A customer's I/O module slides out of the back of a robot's control cabinet in a drawer 150 mm wide, and this part must keep a hand in that opening away from the mains terminals above and beside it. With the cabinet's centre and floor as datum, the drawer lies between z 10 and 70 and its opening, 153 mm wide, between z 4 and 72 in the back panel, whose inner face is at x 183.5; the front panel's inner face is at x -176.5 in the middle, and a plate of live units starts at z 88. The floor has M4 threads at x -140 and 25, y ±91, upright 12 mm bars stand at x 70, y ±88, and the module's cable comes down at x 60, y 55 through a 14 mm grommet. It goes in from the front; 60 a year.

A hand that reaches past the drawer should find only a closed tunnel, so I bend one sheet of 1.5 mm DC01 to a hat section that runs from panel to panel. Sheet metal suits 60 a year, since it needs no tool of its own, and zinc protects it.

Inside it is 157 mm wide, 2 mm more than the opening on each side, and its top stands at z 78, under the live units. It ends 1 mm short of the back panel. The front panel closes the other end, 11.5 mm away in the middle.

Feet 20 mm wide take four M4 screws in 5.5 mm holes, which forgive what bending strays. The feet stop at x 50, because the upright bars stand where they would run on. From there the side walls pass 2 mm inside the bars, with their lower edge 4.5 mm above the floor. A 14 mm hole in the top takes the grommet.

The model, in build123d:

```python
"""Drawer guard. Here z counts from the ground: the top of the cabinet's floor, the brief's z 0, lies at z 212."""

import math
from typing import NamedTuple
from build123d import *

PITCH = {2.5: 0.45, 3: 0.5, 4: 0.7, 5: 0.8, 6: 1, 8: 1.25, 10: 1.5, 12: 1.75, 16: 2}
TAP_DRILL = {2.5: 2.05, 3: 2.5, 4: 3.3, 5: 4.2, 6: 5, 8: 6.8, 10: 8.5, 12: 10.2, 16: 14}
PANEL_HOLE = 5.5  # for M4: takes up what bending, forming and welding stray
PANEL = 1.5
FLOOR_Z = (200, 212)
GUARD_X, GUARD_Y, GUARD_TOP, GUARD_FOOT, GUARD_FOOT_END, GROMMET_AT, GROMMET_HOLE = (-165, 182.5), 80, 290, 20, 50, (60, 55), 14
FLIP = Rot(180, 0, 0)
FACING = {"+x": Location(Plane.YZ), "-x": Rot(0, 0, 180) * Location(Plane.YZ), "-y": Rot(90, 0, 0), "+y": Rot(-90, 0, 0), "+z": Location(), "-z": FLIP}


class Holes(NamedTuple):
    """Like holes; the z of each mouth points out of the piece. kind: drill, ream or tap (through); blind (tapped, with a deeper core hole) or socket (blind and reamed)."""
    mouths: list
    d: float
    depth: float
    kind: str = "drill"
    sink: float = 0
    counterbore: tuple = ()
    fine: float = 0  # the pitch of a fine thread

    @property
    def core(self):
        return round(self.d - self.fine + 0.01, 1) if self.fine else TAP_DRILL[self.d]

    def at(self, place):
        return self._replace(mouths=[place * p for p in self.mouths])


def mouths(way, *points):
    return [Pos(*p) * FACING[way] for p in points]


def chamfered(points):
    """A profile's corners (r, z); a third number breaks that corner."""
    out = []
    for before, p, after in zip(points[-1:] + points[:-1], points, points[1:] + points[:1]):
        out += [tuple(p[i] + (q[i] - p[i]) * p[2] / math.dist(p[:2], q[:2]) for i in (0, 1)) for q in (before, after)] if len(p) > 2 else [p]
    return out


def outline(points, plane=Plane.XY):
    """A sketch through corners; a third number rounds that corner."""
    with BuildSketch(plane) as sketch:
        with BuildLine():
            Polyline(*[p[:2] for p in points], close=True)
        make_face()
        for p in (p for p in points if len(p) > 2):
            fillet(sketch.vertices().sort_by_distance((p[0], p[1], 0))[0], p[2])
    return sketch.sketch


def turned(points, rounded=False):
    with BuildPart() as part:
        revolve(outline(points if rounded else chamfered(points), Plane.XZ), Axis.Z)
    return part.part


def prism(sketch, z0, z1):
    with BuildPart() as part:
        extrude(Pos(0, 0, z0) * sketch, z1 - z0, dir=(0, 0, 1))
    return part.part


def block(x, y, z, r=0):
    """A block between pairs of coordinates, its upright edges rounded by r."""
    return prism(outline([(x[i], y[k], r)[:3 if r else 2] for i, k in ((0, 0), (1, 0), (1, 1), (0, 1))]), *z)


def about(size, middle=0):
    return middle - size / 2, middle + size / 2


def cut(*shapes):
    for shape in shapes:
        add(shape, mode=Mode.SUBTRACT)


def drill(patterns):
    for h in patterns.values() if isinstance(patterns, dict) else patterns:
        r = h.d / 2
        mouth, floor = [(r, 0)], [(0, -h.depth)]
        if h.sink:
            mouth = [(h.sink / 2, 0), (r, r - h.sink / 2)]
        if h.counterbore:
            mouth = [(h.counterbore[0] / 2, 0), (h.counterbore[0] / 2, -h.counterbore[1]), (r, -h.counterbore[1])]
        if h.kind == "blind":
            core, deep = h.core / 2, h.depth + 3 * (h.fine or PITCH[h.d])
            floor = [(core, -h.depth), (core, -deep), (0, -deep - 0.6 * core)]
        if h.kind == "socket":
            floor = [(0, -h.depth - 0.6 * r)]
        bit = turned([(0, 0), *mouth, (r, -h.depth), *floor])
        with Locations(*h.mouths):
            cut(bit)


def guard_screws(z):
    return mouths("+z", *[(x, y, z) for x in (GUARD_X[0] + 25, GUARD_FOOT_END - 25) for y in about(2 * GUARD_Y + GUARD_FOOT + 2)])


def guard_holes():
    return [Holes(guard_screws(FLOOR_Z[1] + PANEL), PANEL_HOLE, PANEL), Holes([Pos(*GROMMET_AT, GUARD_TOP)], GROMMET_HOLE, PANEL)]


def guard_corners(under=0):
    """The hat section's upper face, or that which lies so far under it."""
    foot = FLOOR_Z[1] + PANEL - under
    half = [(GUARD_Y + GUARD_FOOT, foot), (GUARD_Y - under, foot, PANEL + under), (GUARD_Y - under, GUARD_TOP - under, 2 * PANEL - under)]
    return half + [(-y, *rest) for y, *rest in reversed(half)]


BEHIND = (1, 0, 0)

with BuildPart() as part:
    extrude(outline(guard_corners() + guard_corners(PANEL)[::-1], Plane.YZ.offset(GUARD_X[0])), GUARD_X[1] - GUARD_X[0], dir=BEHIND)
    cut(block((GUARD_FOOT_END, GUARD_X[1]), about(400), (FLOOR_Z[1], FLOOR_Z[1] + 3 * PANEL)))
    drill(guard_holes())

result = part.part
```
